Dust enters a floor robot's removable cartridge through a port in its front wall. When the cartridge is pushed home, the port must seal against the robot's body.
- Cartridge port: 80 × 11.5 mm, corner radius 1.5 mm.
- Seat round the port: a recess 86.2 × 17.6 mm, 0.8 mm deep, centred on the port to within 0.1 mm.
- Opposite face on the body: flat, 1.44 mm from the recess's floor when the cartridge is latched, with an opening of 81 × 12.5 mm.
- The cartridge moves square to these faces, so the seal is pressed and not rubbed.
- Air carries dust, hair and some damp; suction up to 4 kPa.
- The owner pushes the cartridge in by hand, often daily.
- Yearly need: 50,000.

Faces that meet squarely need only a flat ring. I cut it from closed-cell foam on a steel-rule die, because open cells would soak up damp and leak.

The ring is 2 mm thick and is pressed to 1.44 mm. That is 28 percent, enough to take up small errors in how the cartridge sits. Free, it stands 1.2 mm out of its recess, so it touches before the walls can. Its band is 3 mm wide all round, 86 × 17.5 mm outside. This fills the recess to within 0.2 mm, which keeps the ring from shifting but can't hold it in when the cartridge comes out. So the foam has an adhesive back, and is stuck to the recess's floor. The narrow band of about 570 mm² keeps the push on the cartridge low. The inside follows the port's edge exactly, so there is no ledge between ring and port. The body's opening is 0.5 mm larger all round, though, so the ring's edge stands that far into the incoming air, and some hair may catch there; it can be wiped off when the cartridge is out.

The model, in CadQuery:

```python
"""Inlet gasket. The origin is on the robot's centre line at floor level, so the port's centre lies at X 6, Y 38.75; Z runs from the recess's floor toward the body."""

import cadquery as cq

INLET = (-34, 46, 33, 44.5)
GASKET_W = 3
GASKET_T = 2


def window(y0, y1, z0, z1, extra=0):
    return (
        cq.Workplane("XY")
        .center((y0 + y1) / 2, (z0 + z1) / 2)
        .rect(y1 - y0 + 2 * extra, z1 - z0 + 2 * extra)
        .extrude(GASKET_T)
        .edges("|Z")
        .fillet(1.5 + extra)
    )


port = INLET

foam = window(*port, GASKET_W).cut(window(*port))

result = foam
```
